Design the moving rear part of a drone's right tail panel, which steers in pitch and yaw.

- Datum: the hinge axis along y, measured from the aircraft's axis; x aft. The panel rises outboard at 45°.
- Bay: y 67.2 to 441.8. The panel is 14.3 mm deep at the hinge inboard and 12.3 outboard; its trailing edge lies 67 to 64 mm behind the hinge.
- Travel: 28° up, 20° down.
- Two acetal bearings at y 72.8 and 434, with heads 7.4 mm across and shanks 18 mm long, 6 wide and 5 high pointing aft. An M2.5 countersunk screw enters each shank 13 mm behind the hinge. They turn on 4 mm pins with 7 mm heads. The inner bearing locates the flap.
- A control lever, 2 mm thick, enters the lower face at y 256, from 8 to 24 mm behind the hinge. Its foot ends 6 mm above the lower face's level at the hinge, so it is 5.4 mm deep in front and 4.2 at the rear.
- Hinge torque: 0.15 N m in cruise, 0.85 at most.
- 0 to 40 °C, showers. 120 a year.

The flap is long, thin and hollow, with slots for bearings at both ends. PA12 printed from powder makes it in one piece; it is painted afterwards.

The nose is round about the hinge, so the gap ahead of it stays the same through the travel. The skin is 1.1 mm thick over cross walls. The wall at the lever is 7 mm thick and holds it in a slot 2.2 mm wide. Both ends are solid for 17.5 mm round the bearings, whose shanks slide in from the nose and are screwed from above.

Nylon grows about 371 × 0.0001 × 40 = 1.5 mm over 40 K, and prints vary in length. The flap therefore ends at y 438.8, 3 mm short of the bay's outer end. At the inner end a 10 mm boss, 0.45 mm proud, takes the end thrust.

Holes of 4 mm run lengthwise from either side of the lever's wall, through the other cross walls and out at the ends, to let powder out and water drain. Only the inner half drains that way, though: the panel rises outboard, so water in the outer half runs down to the lever's wall, 127 mm below the hole in the outer end, and its weight behind the hinge would invite flutter. A 4 mm hole through the lower skin at y 261, 3 mm behind the hinge, lets it out there. The hole cuts 0.5 mm into the wall's foot, so that no sill is left between them.

The part in build123d (millimetres):

```python
"""Right ruddervator. The hinge axis lies at x = 160, z = 0; y is measured from the aircraft's axis."""

import math
from collections import namedtuple
from functools import cache
from build123d import *

SIDES = (-1, 1)
BOND = 0.1  # glue line
Panel = namedtuple("Panel", "span lead trail thick above spar flap hinge servo", defaults=(None,) * 3)
SKIN = 0.8
TAIL = Panel((44, 447), (3, 78), (227, 224), (21, 13), 0.5, (86, 0), (68, 441), (160, 160), (120, 242))
FLAP_WALL = 1.1
THRUST_BOSS = (10, 0.45)
FLAP_GROWTH = 2.2  # more gap at a flap's outer end: 3 mm takes 1.3 of the printer's scatter and 40 K of warming
PIVOT_D = 4
EYE_D = 7.4
EYE_SHANK = (18, 6, 5)
EYE_IN = 4.8
EYE_SCREW = (13, 4.7)
FLAP_HORN_WALL, FLAP_BLOCK, FLAP_DRAIN = 3.5, (20, 17.5), (25, 4)
ARM_Y = 14
LEVER_THICK = 2
HORN_FOOT = (8, 24, 6)
CUT = Mode.SUBTRACT


def round_bar(start, end, d, mode=Mode.ADD, frame=Location()):
    way = Vector(end) - Vector(start)
    add(frame * Solid.make_cylinder(d / 2, way.length, Plane(start, z_dir=way)), mode=mode)


def upright(spots, d, z0, z1, mode=Mode.ADD, frame=Location()):
    """Bosses or holes along z at each (x, y)."""
    add([frame * Solid.make_cylinder(d / 2, z1 - z0, Plane((x, y, z0))) for x, y in spots], mode=mode)


def pad(size, corner, z0, z1, at=(0, 0), mode=Mode.ADD, frame=Location()):
    """A rectangle with round corners, from z0 to z1."""
    with BuildSketch(Plane(frame * Pos(*at, z0))) as outline:
        RectangleRounded(*size[:2], corner)
    extrude(outline.sketch, z1 - z0, mode=mode)


def spot(frame, x=0, y=0, z=0):
    return (frame * Pos(x, y, z)).position


def way(frame, x, y, z):
    return (spot(frame, x, y, z) - frame.position).normalized()


def between(values, ends, at):
    return values[0] + (values[1] - values[0]) * (at - ends[0]) / (ends[1] - ends[0])


def panel_row(panel, y):
    return (y, *(between(pair, panel.span, y) for pair in (panel.lead, panel.trail, panel.thick)), 0, 0)


def foil_point(row, above, side, u, out):
    """A point of a four-digit aerofoil at the share u of its chord, on the upper (side 1) or lower face, moved outward by out."""
    y, lead, trail, thick, lift, rise = row
    high = thick * (above if side > 0 else 1 - above)

    def face(s):
        shape = 2.969 * s - 1.26 * s ** 2 - 3.516 * s ** 4 + 2.843 * s ** 6 - 1.036 * s ** 8
        return Vector(lead + s * s * (trail - lead), y, lift + rise * s * s + side * (high * shape + BOND * s * s))

    s = math.sqrt(u)
    if out < -BOND:  # a room inside keeps a round nose
        return face(s) + Vector(-1.8 * (1 - s) ** 4, 0, side * math.tanh(5 * s)) * out
    along = (face(s + 1e-5) - face(s - 1e-5)).normalized()
    return face(s) + Vector(-along.Z, 0, along.X) * side * out


def foil_edge(row, above, side, out, start=0, end=1, gap=0):
    a, b = math.sqrt(start), math.sqrt(end)
    points = [foil_point(row, above, side, (a + (b - a) * k / 16) ** 2, out) for k in range(17)]
    points[0] += Vector(0, 0, side * gap)
    return Edge.make_spline(points, parameters=list(range(17)))


def foil_end(row, above, out, least):
    """The share of the chord at which the section has thinned to least."""
    depth = lambda u: (foil_point(row, above, 1, u, out) - foil_point(row, above, -1, u, out)).Z
    return next(u for u in (1 - k / 400 for k in range(300)) if depth(u) >= least)


def chord_share(panel, x, y):
    return between((0, 1), panel_row(panel, y)[1:3], x)


def skin_point(panel, x, y, side, out=SKIN):
    return foil_point(panel_row(panel, y), panel.above, side, chord_share(panel, x, y), out)


def on_skin(panel, x, y, side, out):
    """A frame that touches the upper (side 1) or lower face, so far outside the skin's inner face, with z upward."""
    at = lambda dx, dy: skin_point(panel, x + dx, y + dy, side, out)
    along = at(1, 0) - at(-1, 0)
    return Plane(at(0, 0), along, along.cross(at(0, 1) - at(0, -1))).location


def under(panel, x, y, off=BOND):
    """A frame that touches the lower skin, with z into the panel."""
    return on_skin(panel, x, y, -1, SKIN + off)


def hinge_point(panel, y):
    """The hinge's axis at y, and the radius of the flap's nose there."""
    upper, lower = (skin_point(panel, between(panel.hinge, panel.flap, y), y, side) for side in (1, -1))
    return (upper + lower) / 2, (upper - lower).length / 2


def hinge_frame(panel, y):
    """A frame on the hinge, with y along it."""
    a, b = (hinge_point(panel, end)[0] for end in panel.flap)
    up = Vector(1, 0, 0).cross(b - a)
    return Plane(a + (b - a) * between((0, 1), panel.flap, y), (b - a).cross(up), up).location


def servo_station(panel):
    touch, along = under(panel, *panel.servo, 0.5), way(hinge_frame(panel, panel.servo[1]), 0, 1, 0)
    aft = along.cross(way(touch, 0, 0, 1))
    return Plane(touch.position, aft, aft.cross(along)).location


def horn_frame(panel):
    """Under the hinge, on the flap's lower face, in the plane of the servo's arm."""
    hinge = hinge_frame(panel, panel.servo[1])
    arm = (hinge.inverse() * servo_station(panel) * Pos(0, ARM_Y, 0)).position
    return hinge * Pos(0, arm.Y, -hinge_point(panel, panel.servo[1] + ARM_Y)[1])


def flap_body(panel, y0, y1, inset=0):
    def section(y):
        row, (centre, radius) = panel_row(panel, y), hinge_point(panel, y)
        start, end = chord_share(panel, between(panel.hinge, panel.flap, y), y), foil_end(row, panel.above, SKIN - inset, 1.2)
        upper, lower = (foil_edge(row, panel.above, side, SKIN - inset, start, end) for side in (1, -1))
        return Wire([upper, Edge.make_line(upper @ 1, lower @ 1), lower, Edge.make_three_point_arc(lower @ 0, centre - Vector(radius - inset, 0, 0), upper @ 0)])

    return Solid.make_loft([section(y0), section(y1)], ruled=True)


def flap_ends(panel):
    return panel.flap[0], panel.flap[1] - FLAP_GROWTH


def eye_frames(panel):
    return [hinge_frame(panel, y - side * EYE_IN) for side, y in zip(SIDES, flap_ends(panel))]


@cache
def flap(panel):
    (y0, y1), horn, (long, wide, high) = flap_ends(panel), horn_frame(panel), EYE_SHANK
    at, root, ends = horn.position.Y, hinge_frame(panel, y0), [hinge_frame(panel, y) for y in (y0, y1)]
    walls = [(y0, 1.5), ((y0 + at) / 2, 0.5), (at, FLAP_HORN_WALL), ((at + y1) / 2, 0.5), (y1, 1.5)]  # place and half thickness
    blocks = [end * Solid.make_box(2 * FLAP_BLOCK[0], 2 * FLAP_BLOCK[1], 40, Plane((-FLAP_BLOCK[0], -FLAP_BLOCK[1], -20))) for end in ends]

    def slot(frame, deep, a, b, z0, z1):
        """Open toward the flap's nose."""
        add(frame * Solid.make_box(15 + deep, abs(b - a), z1 - z0, Plane((-15, min(a, b), z0))), mode=CUT)

    with BuildPart() as surface:
        add(flap_body(panel, y0, y1))
        add([flap_body(panel, a + p, b - q, FLAP_WALL).cut(*blocks) for (a, p), (b, q) in zip(walls, walls[1:])], mode=CUT)
        round_bar((0, 1, 0), (0, -THRUST_BOSS[1], 0), THRUST_BOSS[0], frame=root)
        for side, end, eye in zip(SIDES, ends, eye_frames(panel)):
            shoulder, head = PIVOT_D / 2 + 0.4, EYE_D / 2 + 0.3
            slot(end, shoulder, side * 2, -side * EYE_IN, -shoulder, shoulder)
            slot(eye, head, side * (wide / 2 + BOND), side * (EYE_IN + 1.5 - FLAP_BLOCK[1]), -head, head)
            slot(eye, long + 0.5, -wide / 2 - BOND, wide / 2 + BOND, -high / 2 - 0.3, high / 2)
            seat = eye * Pos(EYE_SCREW[0], 0, EYE_SCREW[1])
            with Locations(seat):
                CounterSinkHole(1.4, 2.85, EYE_SCREW[1], 90)
            upright([(0, 0)], 5.7, 0, 10, CUT, seat)
        x, d = FLAP_DRAIN
        round_bar((x, -2, 0), (x, at - y0 - 5, 0), d, CUT, root)
        round_bar((x, at - y0 + 5, 0), (x, y1 - y0 + 2, 0), d, CUT, root)
        upright([(3, FLAP_HORN_WALL + d / 2 - 0.5)], d, -1, 3, CUT, horn)  # drains the outer half, at the foot of the lever's wall
        pad((HORN_FOOT[1] - HORN_FOOT[0] + 0.4, LEVER_THICK + 2 * BOND), 0.1, -3, HORN_FOOT[2] + BOND, (sum(HORN_FOOT[:2]) / 2, 0), CUT, horn)
    return surface.part


result = flap(TAIL)
```
